- Closes the hatch in the keel of a small camera quadcopter, and holds a downward camera and lamp.
- Datum: the keel's surface at the hatch's centre; y runs rearward, z is vertical in hover. The keel rises 0.112 mm per mm rearward.
- Hatch: 22 x 42 mm. The flat keel round it is 38 mm wide, from y -22.9 to +57.
- Hull bosses with 1.3 mm pilot holes, 4.8 mm deep: x ±14, y -10.5 and +23.5.
- Screws: thread-forming, 1.7 x 5 mm, with pan heads 3.2 mm across and 1.4 mm high.
- Camera at y +10: body 8 x 8 x 3 mm, lens 4 mm across, standing 1 mm out.
- Lamp at y -16.5: body 11 x 6.5 x 1.6 mm, lens 8.8 x 4.3 mm, standing 1 mm out.
- Both look straight down in hover.
- A video board giving off 2 W lies above; at the camera its underside is 3.8 mm over the keel.
- Dry outdoor use; may touch grass on landing.
- 100,000 a year.

The keel slopes by 6.4 degrees, but the camera and lamp must look straight down. So the cover follows the keel, while the floors of their two pockets are level.

It is a shallow tray in moulded ABS, 36.4 x 50.5 mm and 2.6 mm deep, with 1.1 mm walls. That overlaps the hatch all round and leaves room for the screws outside it. Each pocket has 0.04 mm of play a side and a low wall, so the units locate themselves before they are glued.

The camera's floor lies 1 mm below the keel. Its 3 mm body then ends about 2 mm above the keel, clear of the video board.

Four screws go up into the hull's bosses. Their heads are sunk into cups with 1.1 mm of plastic above them, so nothing catches on grass. Seven slots of 1.2 x 8 mm let air in to the warm board.

CAD program (FreeCAD, mm):

```python
"""Belly cover. The origin lies 2 mm ahead of the brief's datum and 15.5 mm below it; the axes run the same way."""

import math
import FreeCAD as App
import Part
from FreeCAD import Vector

THIN = 1.1                      # the cover's walls
CLEAR_D = 1.9
HEAD_D = 3.5
CUP_D = 5.4
KEEL = (-24, 12.6, 0.112)       # y and z of the keel's front edge, and its rise toward the tail
BELLY_DEPTH, BELLY_Y = 2.6, (-20.5, 30)
BELLY_SCREWS = [(14, -8.5), (14, 25.5)]
FLOW_Y, DOWNLIGHT_Y = 12, -14.5


def lean(height, draft):
    """How far a drafted wall leans in over that height."""
    return abs(height) * math.tan(math.radians(draft))


def oblong(w, l, r, x, y, z, inset=0):
    """A closed wire round a rectangle with corner radius r, anticlockwise, moved in by inset. z is a height, or a function of y."""
    def place(px, py):
        return Vector(px, py, z(py) if callable(z) else z)

    runs = []
    for i, j in ((1, -1), (1, 1), (-1, 1), (-1, -1)):
        px, py = x + i * (w / 2 - inset), y + j * (l / 2 - inset)
        if r:
            radius = r - inset
            cx, cy = px - i * radius, py - j * radius
            middle = radius * math.sqrt(0.5)
            run = [place(cx, py), place(cx + i * middle, cy + j * middle), place(px, cy)]
            runs.append(run if i * j < 0 else run[::-1])
        else:
            runs.append([place(px, py)])
    edges = []
    for run, after in zip(runs, runs[1:] + runs[:1]):
        if len(run) == 3:
            edges.append(Part.Arc(*run).toShape())
        edges.append(Part.LineSegment(run[-1], after[0]).toShape())
    return Part.Wire(edges)


def prism(w, l, r, x, y, z0, z1):
    return Part.Face(oblong(w, l, r, x, y, z0)).extrude(Vector(0, 0, z1 - z0))


def boss(d, x, y, tip, root):
    """A boss or a pocket that is d across at its tip and grows toward its root."""
    return Part.makeCone(d / 2, d / 2 + lean(root - tip, 0.6), abs(root - tip),
                         Vector(x, y, tip), Vector(0, 0, math.copysign(1, root - tip)))


def rod(d, x, y, z0, z1):
    return Part.makeCylinder(d / 2, z1 - z0, Vector(x, y, z0))


def sunk_hole(x, y, seat, mouth, far):
    """A pocket for a screw's head from its mouth to its seat, and the clearance hole on to far."""
    return [boss(HEAD_D, x, y, seat, mouth), rod(CLEAR_D, x, y, seat, far)]


def one(shape):
    """The solid that a boolean has left."""
    return max(shape.Solids, key=lambda s: s.Volume)


def sides(*points):
    return [(s * x, y) for x, y in points for s in (1, -1)]


def keel_z(y, rise=0):
    return KEEL[1] + KEEL[2] * (y - KEEL[0]) + rise


def belly(inset=0, rise=0):
    plan = (36.4, BELLY_Y[1] - BELLY_Y[0], 2.5, 0, sum(BELLY_Y) / 2)
    return Part.makeLoft([oblong(*plan, lambda y: keel_z(y, inset - BELLY_DEPTH), 1 + inset),
                          oblong(*plan, lambda y: keel_z(y, -0.8), inset + 0.03),
                          oblong(*plan, lambda y: keel_z(y, rise), inset - rise / 20)], True, True)


def belly_openings():
    """The downward lamp's and camera's windows, the vents, and the pockets for the screws."""
    louvres = [prism(1.2, 8, 0.5, (k - 3) * 2.8, -3, 5, 16) for k in range(7)]
    openings = [prism(9, 4.5, 1, 0, DOWNLIGHT_Y, 5, 14), rod(4.2, 0, FLOW_Y, 5, 17), *louvres]
    for x, y in sides(*BELLY_SCREWS):
        openings += sunk_hole(x, y, keel_z(y, -1.1), 5, 25)
    return openings


def belly_pockets():
    """y and floor of the pockets for the downward lamp and camera, with their widths and lengths."""
    return [(DOWNLIGHT_Y, keel_z(DOWNLIGHT_Y, -1.1), 11, 6.5), (FLOW_Y, keel_z(FLOW_Y, -1), 8, 8)]


def make_belly_cover():
    cover = belly().cut(belly(THIN, 1))
    cups = [one(boss(CUP_D, x, y, keel_z(y, 1), 8).common(belly(THIN / 2, 0))) for x, y in sides(*BELLY_SCREWS)]
    cover = cover.multiFuse(cups).removeSplitter()
    for y, floor, w, l in belly_pockets():
        block = one(prism(w + 2, l + 2, 0.8, 0, y, 8, floor + 1.1).common(belly(THIN / 2, 2)))
        cover = cover.fuse(block).removeSplitter()
        cover = cover.cut(prism(w + 0.08, l + 0.08, 0, 0, y, floor, floor + 3))
    return one(cover.cut(belly_openings()).removeSplitter())


result = make_belly_cover()
Part.show(result)
```
